The camera mast has three square tubes, one inside the other. Yours is the middle one. Heights are above the robot's deck, with the mast down.

- The outer tube is 51 mm square inside and ends at 561. Its inward pads are centred at 541.
- The inner tube is 35 mm square outside and starts at 81. Its outward pads are centred at 101 and 221.
- All pads are plastic buttons, 20 across and 2.7 thick, with a spigot of 10 mm diameter and 1.9 long. Your tube carries its own on all four sides, toward both neighbours.
- A collar grips the top of your tube from 561 to 591. The top end stays open, where hands reach it.

Each stage rises 305 mm. Allow for a 100 N knock at the camera, about 890 mm above your uppermost outward pads when all is up. Outdoor use, 100 a year.

A constant square section calls for extruded tube, sawn to length; 6061-T6 is light and anodises well.

Each gap must hold a 2.7 mm pad with 0.3 mm of play. That gives 45 mm outside and 41 inside, so the wall is 2 mm, enough for the pad's spigot.

The tube runs from 61 to 591 mm, the collar's top. Outward pads sit in 10 mm holes at 81 and 216. After 305 mm of travel the upper ones are at 521, where their edges just meet those of the outer tube's pads at 541. The lower ones are then still 155 mm below these, which keeps the mast steady. Inward pads at 546 meet the inner tube's in the same way.

The knock gives 89 N m where the four holes weaken the wall: about 23 MPa, far below yield. The top edges have a 0.3 mm chamfer for the hands.

The model, in build123d:

```python
"""Middle mast tube. Its top end lies open in the collar.

Heights here count from the wheel axles, 124 mm below the top of the deck.
"""

from build123d import *

EDGE_BREAK = 0.3  # of a sawn end that a hand meets


def grid_of(xs, ys):
    return [(x, y) for x in xs for y in ys]


DECK_UNDER = 112
DECK_T = 12
DECK_TOP = DECK_UNDER + DECK_T
MAST_WALL = 2
MAST_TUBES = [(55, DECK_TOP, 685), (45, 185, 715), (35, 205, 836)]  # side, foot, top
MAST_PADS_IN, MAST_PADS_OUT = [(665,), (670,), ()], [(), (205, 340), (225, 345)]
UP = (Align.CENTER, Align.CENTER, Align.MIN)
CUT = Mode.SUBTRACT


def drill(points, d, z0, z1, at=Plane.XY):
    """Holes in the piece that is being built, from z0 to z1 along the plane's normal."""
    with Locations(*(at.location * Pos(x, y, min(z0, z1)) for x, y in points)):
        Cylinder(d / 2, abs(z1 - z0), align=UP, mode=CUT)


def mast_walls(side):
    """The four outer faces of an upright square tube: y up, z outward. The first faces left, the second the rear."""
    return [Plane(Rot(0, 0, 90 * k) * Plane.XZ.offset(side / 2).location) for k in range(4)]


def tube(side, wall, start, end, at=Plane.YZ):
    with BuildPart() as piece:
        with BuildSketch(at.offset(start)):
            Rectangle(side, side)
            Rectangle(side - 2 * wall, side - 2 * wall, mode=CUT)
        extrude(amount=end - start)
    return piece.part


def make_mast_tube(k):
    side, foot, top = MAST_TUBES[k]
    with BuildPart() as post:
        add(tube(side, MAST_WALL, foot, top, Plane.XY))
        for wall in mast_walls(side):
            drill(grid_of([0], MAST_PADS_IN[k] + MAST_PADS_OUT[k]), 10, 0, -MAST_WALL, wall)
    return post.part


with BuildPart() as post:
    add(make_mast_tube(1))
    chamfer(post.edges().group_by(Axis.Z)[-1], EDGE_BREAK)

result = post.part
```
